- Holds up the roof of a low parcel robot, and ties its front shell to the frame.
- Stands on a 5 mm aluminium plate, which is the height datum. The plate has room for fixings up to 30 mm behind the roof's seam (y = 0).
- Two roof ribs end at y = 0, in front of the part, with bosses for 3.5 mm tapping screws at x = ±30 and ±125 mm, 106 mm up.
- A thin lap of the ribs runs on behind y = 0, over the part; its underside is 119 mm up.
- Ten leads of up to 5 mm pass from front to back, between x = −70 and 70, 70 to 85 mm up. They must not chafe or be cut.
- Loads at the bosses: 150 N down from people leaning, 59 N fore and aft from pushing.
- 200 a year, indoors.

An angle of 3 mm 5052 sheet, cut by laser and bent once, gives a leg for the ribs and a foot for the plate. The leg is 280 mm wide, to take the outer bosses, and 115 mm high, just under the ribs.

The push governs: 59 N x 106 mm at the bend is 6,250 N mm on 420 mm³, or 15 MPa. Beside the cable window only 130 mm of width is left, but the lever is shorter: 59 x 54 / 195 = 16 MPa.

The window is 150 x 42 mm with 8 mm corners, so all ten leads pass with their plugs. The piece is tumbled, which takes the burrs off the window, but its bare 3 mm edge would still chafe leads that shake as the robot drives. So 370 mm of slotted nylon grommet strip for 3 mm sheet is pressed round it before the leads go in. The strip is 2 mm thick and leaves 146 x 38 mm, which clears the leads by 3 mm at the sides and 7 mm above. Four M4 screws hold the foot, 19 mm behind the seam.

The model, in FreeCAD:

```python
"""Roof bulkhead."""

import math

import FreeCAD as App
import Part
from FreeCAD import Vector

WALL = 3  # shells, mouldings and sheet panels
PLATE = 5  # frame plates
CLEAR = {3: 3.4, 4: 4.5, 5: 5.5, 6: 6.6, 8: 8.5, 12: 12.5, 16: 16.5}  # holes for screws and threaded necks
RUNNER_PLATE_Z = 470
BULKHEAD, BULKHEAD_FEET, BULKHEAD_SCREW_X, BULKHEAD_SCREW_Z = (280, 28, 115), ((40, 19), (100, 19)), (30, 125), 581  # width, foot, height
BULKHEAD_WINDOW, BULKHEAD_WINDOW_Z = (150, 42), 548  # for the leads, and a 2 mm grommet strip round its edge
UP = Vector(0, 0, 1)
FRONT = Vector(0, -1, 0)


def pair(x, *rest):
    return [(-x, *rest), (x, *rest)]


def drill(shape, holes):
    """Holes (point, direction, diameter) through the sheet of the bracket."""
    return shape.cut([Part.makeCylinder(d / 2, 20, point - normal * 10, normal) for point, normal, d in holes])


def opening(size, z):
    """Seen from the front: x across, z the height."""
    width, height = size
    depth = 3 * WALL
    block = Part.makeBox(width, depth, height, Vector(-width / 2, -WALL, z - height / 2))
    return block.makeFillet(8, [e for e in block.Edges if abs(e.Length - depth) < 0.001])


def angle_bracket(width, foot, height):
    """Bent sheet: the foot lies on z = 0 and runs toward +y, the leg stands on y = 0."""
    def at(y, z):
        return Vector(-width / 2, y, z)

    bend = 2 * WALL  # outer radius, and the centre of both arcs
    outer = bend - bend * math.sqrt(0.5)
    inner = bend - WALL * math.sqrt(0.5)
    side = Part.Wire([
        Part.makePolygon([at(bend, 0), at(foot, 0), at(foot, WALL), at(bend, WALL)]),
        Part.Arc(at(bend, WALL), at(inner, inner), at(WALL, bend)).toShape(),
        Part.makePolygon([at(WALL, bend), at(WALL, height), at(0, height), at(0, bend)]),
        Part.Arc(at(0, bend), at(outer, outer), at(bend, 0)).toShape(),
    ])
    part = Part.Face(side).extrude(Vector(width, 0, 0))
    # only the free corners of foot and leg have edges as long as the sheet is thick
    return part.makeFillet(4, [e for e in part.Edges if abs(e.Length - WALL) < 0.001])


def bulkhead_feet():
    return [p for foot in BULKHEAD_FEET for p in pair(*foot)]


def bulkhead_screws():
    """Across, and up from the top plate."""
    return [p for x in BULKHEAD_SCREW_X for p in pair(x, BULKHEAD_SCREW_Z - RUNNER_PLATE_Z - PLATE)]


part = angle_bracket(*BULKHEAD)
part = part.cut(opening(BULKHEAD_WINDOW, BULKHEAD_WINDOW_Z - RUNNER_PLATE_Z - PLATE))
part = drill(
    part,
    [(Vector(x, y, 0), UP, CLEAR[4]) for x, y in bulkhead_feet()]
    + [(Vector(x, 0, z), FRONT, CLEAR[4]) for x, z in bulkhead_screws()],
)

result = part
Part.show(result)
```
